A thin link on each side of the crawler keeps its camera level as the lift rises. I need the bracket that carries the link's rear pivot, outside the hull in sewage. Two per crawler, 300 a year, and I'd like the same piece on both sides.

It stands on the flat top edge of a side cover, which is 15 mm wide with its outer edge rounded by 3 mm. Take the point midway between its two M4 threads as datum; they lie 39 mm ahead and behind, 7 mm from the edge's inboard side. Along that side the hull's top cover rises 27 mm, from the rear up to 15 mm ahead. The pivot is an 8 mm pin across, 18 ahead and 29 up. The link is 5 thick with an 8.5 mm eye radius. With its bush flange and a retaining clip it needs 6.8 mm of width. It swings from level forward to 70° up.

Inboard, a 10.5 mm screw head centred 30 ahead and 12 up reaches to 5 mm from the mid-plane. One link may carry 320 N along its length.

Sewage and a loaded pivot suggest stainless, and 303 mills well. The bracket is 13 mm wide, which leaves 0.5 mm to the top cover. But for a 0.3 mm lead-in at the right end of the pin hole it is symmetrical about its mid-plane, so one piece serves both sides. On the left the pin comes in from outboard at the plain end, and its own chamfer guides it.

The 90 mm foot is 5 thick, with a 4.5 mm hole at each end. A web rises from the rear to the pivot, because the pull along the link tips the bracket fore and aft. With the link level, 320 N at 29 mm height puts about 110 N on the far screw; at 70° the front one sees under 300 N, which an M4 bears easily.

The web's front edge stops 22 mm ahead of the datum. That keeps it 2.7 mm behind the neighbouring screw head, which would otherwise run into the bracket.

A 7 mm slot, open to the front, takes link, flange and clip, and leaves two 3 mm cheeks with an 8 H7 hole through both. Its floor is 10 mm below the pin, so the eye clears it by 1.5 mm.

The part in OpenSCAD (millimetres):

```openscad
// Link bracket.

$fn = 96;

BODY_H = 82;
DECK = BODY_H / 2;
SHAFT_Y = 30;
SHAFT_Z = 53;
LINK_DY = -12;
LINK_DZ = 17;
LUG_IN = 50.5;
LUG_OUT = 63.5;
LUG_SLOT = 7;
LUG_FOOT_Y = 39;

y = SHAFT_Y + LINK_DY;
z = SHAFT_Z + LINK_DZ - DECK;
half = (LUG_OUT - LUG_IN) / 2;
foot = LUG_FOOT_Y + 6;
foot_h = 5;
fillet_r = 3.2;
eps = 0.01;

// A hole down from the origin, with an optional chamfer at its mouth.
module plain(d, depth, lead = 0) {
    translate([0, 0, -depth - eps])
        cylinder(d = d, h = depth + 2 * eps);
    if (lead > 0)
        translate([0, 0, -lead])
            cylinder(r1 = d / 2, r2 = d / 2 + lead + eps, h = lead + eps);
}

module side() {
    // inner corners
    offset(r = -fillet_r) offset(delta = fillet_r) {
        translate([-foot, 0])
            square([2 * foot, foot_h]);
        // outer corner at the top of the web
        offset(r = fillet_r) offset(delta = -fillet_r)
            polygon([[-32, 0], [y + 4, 0], [y + 4, z], [y, z + 4], [-32, 20]]);
        translate([y, z])
            circle(7.5);
    }
}

module slot(length, width) {
    hull()
        for (k = [-1, 1])
            translate([0, k * length / 2])
                circle(d = width);
}

difference() {
    rotate([90, 0, 90])
        linear_extrude(2 * half, center = true)
            side();

    // for the link and its pin's clip
    translate([0, y + 5, z - 10])
        linear_extrude(20)
            slot(28, LUG_SLOT);

    // H7
    translate([half, y, z])
        rotate([0, 90, 0])
            plain(8, 2 * half, 0.3);

    for (k = [-1, 1])
        translate([0, k * LUG_FOOT_Y, foot_h])
            plain(4.5, foot_h);
}
```
